A small servo motor hangs beside an arm and drives a toothed belt. Design what joins motor and arm. Datum: the motor's axis, and the arm's underside; z up.

- The arm has M4 threads in its underside at (-31, 12) and (-31, -12). Its edge is at x = -24, and a rib stands below it up to x = -41.
- The motor stands upright with its face level with the arm's underside: 28 mm diameter, pilot 13 mm across and 2 mm long, three M3 threads 4.5 mm deep on a 22 mm circle.
- The motor's pulley begins 13 mm below the arm. The driven pulley's axis is at (-46, -126).
- The belt must be tensioned by changing the centre distance by at least 1.5 mm either way.
- Belt pull is up to 42 N, 19 mm below the arm.
- 60 a year.

Tensioning decides the layout. The driven axis lies mostly in the y direction, so two slots along y do the work without a separate tensioner. Each is 4.5 mm wide and 9 mm long, which lets the plate move 2.25 mm either way. The centre distance then changes by 2.25 x 126 / 134 = 2.1 mm.

The piece is a flat plate of 6061, 55 x 42 x 5 mm. Its inner edge stops 3 mm short of the rib. A 13.1 mm bore centres the motor's pilot, and three 3.4 mm holes take its screws from below.

Belt pull twists the plate: 42 N at 16.5 mm below its middle is 0.7 Nm, and 42 mm of width at 5 mm thickness sees about 2 MPa. The thickness also leaves 8 mm above the pulley for screw heads. The outer corners are rounded to 8 mm, the inner ones to 2 mm.

The model, in OpenSCAD:

```openscad
// Motor plate.

$fn = 96;
eps = 0.01;

CLEARANCE_M3 = 3.4;
CLEARANCE_M4 = 4.5;

THETA_MOTOR_AT = [46, -57];
MOTOR_PLATE_T = 5;
MOTOR_PLATE_SCREWS = [for (v = [-12, 12]) [15, THETA_MOTOR_AT[1] + v]];
THETA_MOTOR_SCREWS = [for (a = [60, 180, 300]) 11 * [cos(a), sin(a)]];

x0 = MOTOR_PLATE_SCREWS[0][0] - THETA_MOTOR_AT[0];

// A plate from x = start to end, with its own corner radius at each end.
module outline(start, end, width, r_start, r_end) {
    hull()
        for (side = [-1, 1]) {
            translate([start + r_start, side * (width / 2 - r_start)]) circle(r_start);
            translate([end - r_end, side * (width / 2 - r_end)]) circle(r_end);
        }
}

// A slot along y.
module slot(length, d) {
    hull()
        for (side = [-1, 1])
            translate([0, side * (length - d) / 2]) circle(d = d);
}

module drill(d, depth) {
    translate([0, 0, -depth - eps]) cylinder(d = d, h = depth + 2 * eps);
}

// A hole with a lead-in of 45 degrees.
module bore(d, depth, lead = 0.5) {
    drill(d, depth);
    translate([0, 0, -lead])
        cylinder(r1 = d / 2, r2 = d / 2 + lead + eps, h = lead + eps);
}

module motor_plate() {
    difference() {
        translate([0, 0, -MOTOR_PLATE_T])
            linear_extrude(MOTOR_PLATE_T)
                outline(x0 - 7, 17, 42, 2, 8);

        // slots to tension the belt
        for (p = MOTOR_PLATE_SCREWS)
            translate([x0, p[1] - THETA_MOTOR_AT[1], -MOTOR_PLATE_T - eps])
                linear_extrude(MOTOR_PLATE_T + 2 * eps)
                    slot(9, CLEARANCE_M4);

        bore(13.1, MOTOR_PLATE_T);

        for (p = THETA_MOTOR_SCREWS)
            translate(p) drill(CLEARANCE_M3, MOTOR_PLATE_T);
    }
}

motor_plate();
```
